A folding wire handle needs a hinge on the outside of a cooking pot, and this piece provides it. The wall is 304 stainless, 0.6 mm thick and 146 mm in outside diameter. Nothing may pierce it, since there is water behind.

Take the hinge axis as datum: upright, 1.7 mm off the wall, with zero at mid-height. The handle is 3 mm wire. Its two hooked ends lie on this axis, entering from above and below, straight from 2 to 9 mm either side of zero. They then bend outward on a 4.5 mm centreline radius into legs at ±13.5 mm. The handle swings through about 184° and must neither slide up and down nor wobble much.

At proof load the handle brings 27 N up and 1,660 N·mm (27 N at 61.4 mm from the axis), with the lower hook pulling away from the wall. It sees steam and stove heat. We need 200,000 a year.

Since the wall can't be pierced, I weld the bracket on, and 304 stainless matches the wall. It is a hat section of 1 mm strip, stamped and formed in hard tools.

The wall closes the back of the channel. The channel's inside radius is 1.7 mm, which leaves the wire 0.2 mm all round, and it stays round down to the heels so that play hardly changes as the handle swings. At 20 mm high, its ends sit just inside the wire's bends, which bear on them and stop the loop from sliding.

Each flange has 6 mm of flat, enough for two 3 mm spot welds 12 mm apart. The lower pair of welds then shares 1,660 / 12 = 138 N. The flanges tilt 5° to lie on the round wall, within 0.1 mm at their edges. The heels' inside radius equals the thickness, and the outer corners are rounded to 2 mm.

The part in CadQuery (millimetres):

```python
"""Bracket. A hat section round the hinge, which is the z axis; the pot lies toward -x."""

from math import acos, cos, degrees, radians, sin
import cadquery as cq

POT_D = 146
POT_R = POT_D / 2
WIRE_D = 3
BRACKET_T = 1
BRACKET_H = 20
BRACKET_CORNER_R = 2
FLANGE_W = 6  # the flange behind the channel is the same
FLANGE_TILT = 5  # lays the flanges on the round wall
HEEL_R = 2 * BRACKET_T  # outside of the bend between flange and channel
CHANNEL_R = WIRE_D / 2 + 0.2  # play for forming and welding
HINGE_R = POT_R + CHANNEL_R
HEEL = degrees(acos((POT_R + HEEL_R - HINGE_R * cos(radians(FLANGE_TILT))) / (CHANNEL_R + HEEL_R)))


def polar(radius, angle, center=(0, 0)):
    return (
        center[0] + radius * cos(radians(angle)),
        center[1] + radius * sin(radians(angle)),
    )


channel_end = HEEL + FLANGE_TILT
heel_center = polar(CHANNEL_R + HEEL_R, channel_end)
heel_end = 180 + FLANGE_TILT
heel_mid = heel_end + HEEL / 2

bracket = (
    cq.Workplane("XY")
    .moveTo(CHANNEL_R, 0)
    .threePointArc(polar(CHANNEL_R, channel_end / 2), polar(CHANNEL_R, channel_end))
    .threePointArc(polar(HEEL_R, heel_mid, heel_center), polar(HEEL_R, heel_end, heel_center))
    .polarLine(FLANGE_W, 90 + FLANGE_TILT)
    .polarLine(BRACKET_T, FLANGE_TILT)
    .polarLine(FLANGE_W, FLANGE_TILT - 90)
    .threePointArc(
        polar(HEEL_R - BRACKET_T, heel_mid, heel_center),
        polar(CHANNEL_R + BRACKET_T, channel_end),
    )
    .threePointArc(
        polar(CHANNEL_R + BRACKET_T, channel_end / 2),
        (CHANNEL_R + BRACKET_T, 0),
    )
    .close()
    .extrude(BRACKET_H / 2, both=True)
)
bracket = bracket.faces(">Y").edges("#Z").fillet(BRACKET_CORNER_R)

result = bracket.mirror("XZ", union=True)
```
